Needed 100,000 times a year: the cover for the back of a 42 mm square stepper motor. Take the stack's rear face as zero and measure outward. The stack's corners, ground to 51 mm diameter, centre the cover. A 16 mm bearing lies from 1 to 6 mm, and a wave washer behind it needs 0.5 mm of room and pushes back with up to 25 N. The 5 mm shaft turns and ends at 6.5 mm. The bearing brings up to 45 N across.

Coil ends, a wiring board and a film fill an octagonal ring. It is 38.2 mm across flats with a 22.6 mm bore up to 5.2 mm, then 36.3 mm with a 23.6 mm bore up to 6.5 mm, where a 4.8 mm wide tab of the film reaches into the lead opening. Four leads leave at the middle of one side through a rubber seal, whose neck is 7.4 mm wide and reaches 6.9 mm from the stack; it wants 0.4 mm of squeeze from each wall. Four M3 countersunk screws on a 31 mm square have their 5.6 mm heads level with 8.5 mm, and nothing may stand proud.

I die cast this cover in A380, with the lead opening already in the casting, and turn only the stack side. One chucking makes the 51 mm register inside four 2 mm lugs, the stack face and the 16.01 mm bearing seat, so the bearing is true to the stack.

The seat is 6.5 mm deep from the stack face: the bearing ends at 6 mm, and the washer gets the last 0.5 mm. The shaft's end comes level with the seat's floor, so an 8 mm hole through the 2 mm floor keeps it from rubbing.

The notch for the seal is 6.6 mm wide at the stack and 6.5 mm deep. It is open toward the stack, so the seal drops in with its leads already threaded. Its sides have 1° of draft, which narrows it to 6.37 mm at its floor. The 7.4 mm neck so gets its 0.4 mm of squeeze from each side wall at the stack, and 0.51 mm at the floor, which rubber takes easily. A notch 6.6 mm wide at its floor would open to 6.83 mm at the stack and squeeze the seal there by only 0.29 mm a side, 0.11 mm less than it wants. The film's 4.8 mm tab just fits on the flat between the floor's rounded corners. The screw holes are 3.4 mm, countersunk to 6.3 mm at the rear face, which sinks the heads without pockets that would take room from the coils.

The part in CadQuery (millimetres):

```python
"""Rear cap. z = 0 is the stack's rear face; outward from the stack is -Z."""

from math import cos, radians, tan
import cadquery as cq

frame = 42
length = 60
cap = 8.5
cap_corner_d = 54
cap_corner_r = 3
stack_corner_d = 51
lug = 2  # the caps' corners reach over the stack and centre on it
register_d = stack_corner_d  # JS7, a transition fit on corners ground to js6
lead_in = 0.3
hole_pitch = 31
stock = 0.4  # on faces that are turned
draft_out = 1
draft_in = 3
cast_r = 0.8
nose_r = 0.2  # in turned corners
undercut_angle = 25  # at the foot of the lugs
trough_af = 39.2  # octagonal room for the coil ends
trough_r = 2
trough = 6.5
boss_d = 21
boss_below = 1  # its top, from the stack's face
seat_d = 16.01  # H7 seat for a 625 bearing
rear_hole_d = 8
edge_r = 0.5  # round the rear face and the lugs' tips
clearance_d = 3.4  # M3
countersink_d = 6.3  # ISO 15065, for the tie screws' heads
notch_w = 6.6  # at the stack, its widest, so that the seal is squeezed enough all the way down
sheet = 0.5  # strip ordered to +-0.005, so the stack is 43 +-0.45
poles = 8
pole_angle = 360 / poles
yoke = 2
slot_back = frame / 2 - yoke
core_sheets = 19
core = core_sheets * sheet
magnet_t = 2
spacer_t = 1.5
rotor_length = 4 * core + 2 * magnet_t
bearing_w = 5
washer_room = 0.5  # +-0.2: the cores space the bearings, and grow with the stack, as both come from one strip
rotor_at = (length - rotor_length) / 2
rotor_end_at = rotor_at + rotor_length
rear_bearing_at = rotor_end_at + spacer_t
washer_at = rear_bearing_at + bearing_w
rear_seat = washer_at + washer_room - (length - cap)
screw_places = [(sx * hole_pitch / 2, sy * hole_pitch / 2) for sx, sy in ((1, 1), (-1, 1), (-1, -1), (1, -1))]


def lean(height, draft):
    return height * tan(radians(draft))


def square_outline(corner_d, corner_r):
    """The frame's square with its corners cut back to a circle."""
    return cq.Sketch().rect(frame, frame).circle(corner_d / 2, mode="i").vertices().fillet(corner_r).reset()


def octagon(across_flats, corner_r):
    corner_at = across_flats / 2 / cos(radians(pole_angle / 2))
    return cq.Sketch().regularPolygon(corner_at, poles, pole_angle / 2).vertices().fillet(corner_r).reset()


def cap_envelope(depth):
    """A cap's outside, drafted both ways from the die's parting; z = 0 is the face on the stack."""
    outline = square_outline(cap_corner_d, cap_corner_r)
    lugs = cq.Workplane("XY", origin=(0, 0, stock)).placeSketch(outline).extrude(lug - stock, taper=draft_out)
    return (
        cq.Workplane("XY", origin=(0, 0, stock))
        .placeSketch(outline)
        .extrude(-(depth + stock), taper=draft_out)
        .union(lugs)
        .faces(">Z")
        .edges()
        .fillet(edge_r)
    )


def cap_shell(depth, seat):
    """The casting's lugs, trough and cored bearing boss."""
    lug_in, boss_top = register_d / 2 - stock, stock - boss_below
    boss_foot = boss_d / 2 + lean(trough + boss_top, draft_in)
    cored = seat_d / 2 - stock / 2
    room = (
        cq.Workplane("XY", origin=(0, 0, stock))
        .placeSketch(octagon(trough_af, trough_r))
        .extrude(-(trough + stock), taper=draft_in)
        .cut(cq.Solid.makeCone(boss_foot, boss_d / 2, trough + boss_top, cq.Vector(0, 0, -trough)))
        .faces("<Z")
        .edges()
        .fillet(cast_r)
    )
    floor = stock - seat
    core_pin = cq.Solid.makeCone(
        cored - lean(boss_top - floor, draft_in), cored, boss_top - floor, cq.Vector(0, 0, floor)
    )
    return (
        cap_envelope(depth)
        .cut(cq.Solid.makeCone(lug_in, lug_in + lean(lug, draft_in), lug, cq.Vector(0, 0, stock)))
        .cut(room)
        .cut(cq.Workplane(obj=core_pin).faces("<Z").edges().fillet(cast_r))
    )


def stack_side_cuts(seat):
    """Register, stack face, boss face and bearing seat, all turned in one chucking."""
    register, bore = register_d / 2, seat_d / 2
    return (
        cq.Workplane("XZ")
        .moveTo(0, -seat)
        .lineTo(bore - nose_r, -seat)
        .tangentArcPoint((nose_r, nose_r))
        .lineTo(bore, -boss_below - lead_in)
        .lineTo(bore + lead_in, -boss_below)
        .lineTo(boss_d / 2 + 1, -boss_below)
        .lineTo(boss_d / 2 + 1, 0)
        .lineTo(register, 0)
        .tangentArcPoint((nose_r, nose_r))
        .lineTo(register + nose_r, 2 * nose_r)
        .lineTo(register, 2 * nose_r + nose_r / tan(radians(undercut_angle)))
        .lineTo(register, lug - lead_in)
        .lineTo(register + lead_in, lug)
        .lineTo(0, lug)
        .close()
        .revolve(360, (0, 0, 0), (0, 1, 0))
    )


def lead_notch():
    """The rear cap's opening for the grommet, on +Y."""
    narrow, wide = notch_w / 2 - lean(trough, draft_out), notch_w / 2 + lean(stock, draft_out)
    return (
        cq.Workplane("XZ", origin=(0, frame / 2 + 1, 0))
        .polyline([(-narrow, -trough), (narrow, -trough), (wide, stock), (-wide, stock)])
        .close()
        .extrude(frame / 2 + 1 - slot_back + 1)
        .faces("<Z")
        .edges("|Y")
        .fillet(cast_r)
    )


def rear_casting():
    floor = cap - rear_seat + stock
    return (
        cap_shell(cap, rear_seat)
        .faces("<Z")
        .edges()
        .fillet(edge_r)
        .cut(cq.Solid.makeCone(rear_hole_d / 2, rear_hole_d / 2 + lean(floor, draft_in), floor, cq.Vector(0, 0, -cap)))
        .cut(lead_notch())
    )


result = (
    rear_casting()
    .cut(stack_side_cuts(rear_seat))
    .faces("<Z")
    .workplane(origin=(0, 0, -cap))
    .pushPoints(screw_places)
    .cskHole(clearance_d, countersink_d, 90, depth=cap)
)
```
